This part sits on the rear end of a robot joint's motor shaft and carries one encoder ring and one bearing at up to 3,000 rpm. The shaft is 15.97 mm across, with a flat 7.4 mm from its axis. Taking the shaft's end as zero and rearward as positive, a shim of 0.2 to 1.8 mm, nominally 1 mm, lies on that end and sets the part's height. At the nominal shim, a 12 × 18 × 4 mm bearing must sit from 1.6 to 5.6 mm, and an encoder ring of 21.65 mm bore and 1 mm thickness must rest at 6.1 mm. A second ring, 19.2 mm across, turns freely inside the first. A brake disc ends at −5.5 mm, and the brake round the part has a 24 mm bore. It must come off again for service. Three joints in each of 200 machines a year use it.

Everything here must run true to the shaft, so I turn the part from 303 stainless bar, which cuts freely and needs no coating. A 16 mm bore takes the shaft, and an 18 mm seat behind it takes the bearing. Between them a 0.6 mm lip rests on the shim.

The outside is 23 mm, which leaves 0.5 mm all round in the brake. The wall over the shaft is then 3.5 mm, enough thread for an M3 set screw on the shaft's flat. No glue holds the hub, so it comes off.

The front face lies at −4.6 mm. With the thinnest shim it moves to −5.4 mm and still clears the brake disc. At the rear a rim 0.8 mm thick centres the encoder ring on 21.6 mm. Its 20 mm bore leaves 0.4 mm round the inner ring.

The part in FreeCAD (millimetres):

```python
"""Small encoder hub. z runs rearward, and the shaft's end, the brief's zero, is at z = 80.3 (rear)."""

import FreeCAD as App
import Part
from FreeCAD import Vector

TARGET_T = 1
TARGET_GAP = 0.5
SHIM_T = 1
HUB_WALL = 3.5
SET_SCREW = (3, 4)

# z runs rearward from the housing's output face.
gear_l = 27
bearing = (17, 26, 5)
stator_l = 17
tube_bearing = (12, 18, 4)
brake_l = 13

bore_r, race_w = bearing[0] / 2, bearing[2]
end_r = bore_r - 0.5
hub_r = end_r + HUB_WALL
stator_z = gear_l + race_w + 4
shield_z = stator_z + stator_l + 3
brake_z = shield_z + race_w + 3
brake_top = brake_z + brake_l
rear = brake_top + 3.3
tube_bearing_z = rear + SHIM_T + 0.6
target_z = tube_bearing_z + tube_bearing[2] + TARGET_GAP


def chamfered(corners):
    """A closed outline; a corner with a third number is broken by that much."""
    points = []
    for before, corner, after in zip(corners[-1:] + corners[:-1], corners, corners[1:] + corners[:1]):
        here = Vector(corner[0], 0, corner[1])
        if len(corner) > 2:
            for other in (before, after):
                along = Vector(other[0], 0, other[1]) - here
                along.normalize()
                points.append(here + along * corner[2])
        else:
            points.append(here)
    return points + points[:1]


def section(corners):
    """The half section (radius, z) of a round piece."""
    return Part.Face(Part.makePolygon(chamfered(corners)))


def encoder_hub_profile():
    """On the rotor shaft's end and its shim: takes the cable tube's bearing, and carries the motor's target on a rim inside which the output's target runs."""
    seat, low, top = tube_bearing[1] / 2, brake_top - 1.3, target_z + TARGET_T
    lip, stop, rim, relief = min(end_r, seat) - 0.8, rear + SHIM_T, hub_r - 1.5, target_z - TARGET_GAP
    return [(end_r, low, 0.3), (hub_r, low, 0.3), (hub_r, target_z), (hub_r - 0.7, target_z), (hub_r - 0.7, top), (rim, top), (rim, relief), (seat, relief, 0.3),
            (seat, tube_bearing_z), (lip, tube_bearing_z), (lip, stop), (end_r, stop)]


def hub_thread(z):
    """For a set screw on a flat of the rotor shaft."""
    depth = HUB_WALL + 0.6
    return Part.makeCylinder(SET_SCREW[0] / 2, depth + 1, Vector(hub_r + 0.5, 0, z), Vector(-1, 0, 0))


part = section(encoder_hub_profile()).revolve(Vector(0, 0, 0), Vector(0, 0, 1), 360)
result = part.cut(hub_thread(brake_top + 1.7))
Part.show(result)
```
